- Passes torque from the second to the third compound gear of a helicopter servo's gear train.
- Datum: the wheel's underside, z = 0, on its own axis.
- Driving pinion: 12 teeth, module 0.4, 20 degrees, shift +0.4, case-hardened steel, z −0.4 to 2.2, on an axis 9 mm away. Backlash 0.03 mm.
- It sits on a pinion's spigot, 4.525 mm across, z 0 to 2.2, and must not slip on it.
- Close by: a gear's top face at z −0.3, a bush flange over the driving pinion at z 2.35, another over this wheel's spigot at the same height, and a 7 mm shaft 11 mm away on the other side.
- 0.35 N m at stall, 346 rpm, reversing under vibration; greased.
- Yearly number: 10,000.

The centres leave 33 teeth for this wheel. With a shift of −0.4 its tips are 13.68 mm across, which clears the shaft beside it by about 0.6 mm.

Stall puts 0.35 / 0.0066 = 53 N on a tooth. The negative shift thins the tooth's root and brings its form factor down from 0.37 to about 0.32. Over a 2 mm face that is about 53 / (2 × 0.4 × 0.32) = 207 MPa at the root, more than I want in brass under reversals. I take 42CrMo4, turned and hobbed, then hardened to 48 HRC so that the case-hardened pinion doesn't wear it. Hardening moves the bore, so that is ground afterwards.

The bore is 4.5 mm, which gives 0.025 mm of interference on the spigot. A dish 9.5 mm across and 0.5 mm deep in the upper face leaves a seat 1.5 mm long.

At 2 mm thick, the wheel ends 0.2 mm below the spigot's end. The spigot then takes the thrust before the teeth can reach the bush flange, 0.35 mm above them.

The part in CadQuery (millimetres):

```python
"""Third wheel."""

import math
import cadquery as cq

MESH_3 = (0.4, 12, 33, 0.4, 0.03)
PRESSURE_ANGLE, EDGE = 20, 0.1
THIRD_DISH_D = 9.5
THIRD_DISH_DEPTH = 0.5
THIRD_FACE = 2
THIRD_SEAT = 4.5


def polar(radius, degrees):
    return radius * math.cos(math.radians(degrees)), radius * math.sin(math.radians(degrees))


def wheel(mesh):
    return mesh[0], mesh[2], -mesh[3], mesh[4] / 2


def tip_d(module, teeth, shift):
    return module * (teeth + 2 + 2 * shift)


def toothed(module, teeth, shift, thinning):
    """Involute spur outline with a tooth on +x."""
    alpha = math.radians(PRESSURE_ANGLE)
    base, root = module * teeth / 2 * math.cos(alpha), module * (teeth / 2 - 1.25 + shift)
    tip = tip_d(module, teeth, shift) / 2

    def half(radius):
        roll = math.acos(min(base / radius, 1))
        at_pitch = (math.pi / 2 + 2 * shift * math.tan(alpha) - thinning / module) / teeth
        return math.degrees(at_pitch + math.tan(alpha) - alpha - math.tan(roll) + roll)

    flank = [base + (tip - base) * (k / 4) ** 1.5 for k in range(5)]
    pitch = 360 / teeth
    outline = cq.Workplane("XY").moveTo(*polar(root, -half(root)))
    for k in range(teeth):
        mid = k * pitch
        rising = [polar(r, mid - half(r)) for r in flank]
        falling = [polar(r, mid + half(r)) for r in reversed(flank)]
        outline = (
            outline.lineTo(*rising[0])
            .spline(rising[1:], includeCurrent=True)
            .threePointArc(polar(tip, mid), falling[0])
            .spline(falling[1:], includeCurrent=True)
            .lineTo(*polar(root, mid + half(root)))
            .threePointArc(polar(root, mid + pitch / 2), polar(root, mid + pitch - half(root)))
        )
    return outline.close()


def bore(d, z0, z1, edge=EDGE):
    """Through bore with both mouths chamfered."""
    r = d / 2
    return (
        cq.Workplane("XZ")
        .polyline([(0, z0), (r + edge, z0), (r, z0 + edge), (r, z1 - edge), (r + edge, z1), (0, z1)])
        .close()
        .revolve(360, (0, 0, 0), (0, 1, 0))
    )


dish = (
    cq.Workplane("XY", origin=(0, 0, THIRD_FACE - THIRD_DISH_DEPTH))
    .circle(THIRD_DISH_D / 2)
    .extrude(THIRD_DISH_DEPTH)
)

result = (
    toothed(*wheel(MESH_3))
    .extrude(THIRD_FACE)
    .cut(dish)
    .cut(bore(THIRD_SEAT, 0, THIRD_FACE - THIRD_DISH_DEPTH))
)
```
